- Two sequencing chips are filled lying level, then spun at 3,000 rpm with the force square to their faces. This part carries their two buckets.
- Datum: the motor shaft's axis, and z = 0 at the buckets' pivots.
- The 6 mm shaft ends at z = -9; its flat, 0.5 mm deep, runs down to z = -23.
- Pivots lie 32 mm from the axis, on opposite sides.
- Each bucket is 44 mm long along its pivot and 28 mm wide, from 14 mm below the pivot to 3.5 mm above. Pins of 3 mm stick out 4 mm at each end.
- Buckets swing outward by 90°, return by gravity and are lifted out by hand.
- A loaded bucket weighs 28 g, centred 40 mm from the axis when swung out.
- Room: 60 mm radius, floor at z = -38.8.
- Wiped with alcohol.
- 300 a year.

A fixed seat cannot hold a chip level for filling and also square to the force, so the rotor only offers pivots and the buckets turn themselves.

It is a disc 102 mm across and 10 mm thick with two openings 44.6 mm wide, leaving 0.3 mm at each end of a bucket. A turning bucket's corner comes within 17.6 mm of the axis; the openings begin at 15 mm. They run out through the rim, so nothing stops the swing.

The pins lie in 3.2 mm grooves, open above for lifting out. Each bucket pulls with 0.028 × 0.04 × 314² = 110 N, or 55 N a pin, against at least 10 mm of metal in the line of its pull.

An 18 mm hub reaches down to z = -23, so its 6.02 mm bore holds 14 mm of shaft. An M4 set screw bears on the flat.

Milling from 6061-T6 gives the hub, grooves and bore true to one axis, and hard anodising resists the pins' wear. The bore and the M4 thread are plugged meanwhile: a coat 0.05 mm thick grows by half of that on each wall, which would narrow the bore to 5.97 mm and keep the shaft out. Two small square openings and three dots complete the disc. The dots tell place one from place two, so each mark lies on its own bucket's side of the axis: one dot at x = 10, y = 0, and two at x = -10, y = ±3. At y = ±10 they would lie midway between the buckets and mark neither.

CAD program (build123d, mm):

```python
"""Chip rotor. Here z = 0 lies 24 mm above the buckets' pivots."""

from build123d import *

X = Vector(1, 0, 0)
UP, DOWN = (Align.CENTER, Align.CENTER, Align.MIN), (Align.CENTER, Align.CENTER, Align.MAX)
CUT, SIDES = Mode.SUBTRACT, (-1, 1)
PIVOT = -24
CHIP_R = 32
HUB_FOOT = -47
HUB_D = 18
SHAFT_D = 6


def frame(origin, z, x=None):
    return Location(Plane(origin=origin, x_dir=x, z_dir=z))


def disc(d, low, high, at=((0, 0),), mode=Mode.ADD):
    with Locations([(*p[:2], low) for p in at]):
        Cylinder(d / 2, high - low, align=UP, mode=mode)


def pad(size, r, low, high, at=((0, 0),), mode=Mode.ADD):
    """Blocks with round upright corners."""
    with BuildSketch(Plane.XY.offset(low)) as outline:
        with Locations(list(at)):
            RectangleRounded(*size, r)
    extrude(outline.sketch, high - low, mode=mode)


def bore(places, d, depth, within=Location()):
    with Locations([within.inverse() * p for p in places]):
        Cylinder(d / 2, depth, align=DOWN, mode=CUT)


SET_SCREW = frame((SHAFT_D / 2 - 0.5 + 6, 0, HUB_FOOT + 6), X)


def hub(top):
    """Reamed for the motor's shaft, with a set screw on its flat."""
    disc(HUB_D, HUB_FOOT, top)
    disc(SHAFT_D + 0.02, HUB_FOOT, 0, mode=CUT)
    bore([SET_SCREW * Pos(0, 0, 1)], 4, 9)


top = PIVOT + 4
with BuildPart() as part:
    disc(102, top - 10, top)
    pad((50, 44.6), 5, top - 10, top, [(s * 40, 0) for s in SIDES], CUT)
    pad((14, 14), 4.5, top - 10, top, [(0, s * 30) for s in SIDES], CUT)
    with BuildSketch(Plane.XY.offset(PIVOT - 1.5)):  # grooves for the buckets' pins
        with Locations([(s * CHIP_R, 0) for s in SIDES]):
            SlotOverall(56, 3.2, rotation=90)
    extrude(amount=10, mode=CUT)
    disc(2, top - 2, top, [(10, 0), (-10, -3), (-10, 3)], CUT)  # marks of places one and two, each on its bucket's side
    hub(top - 10)

result = part.part
```
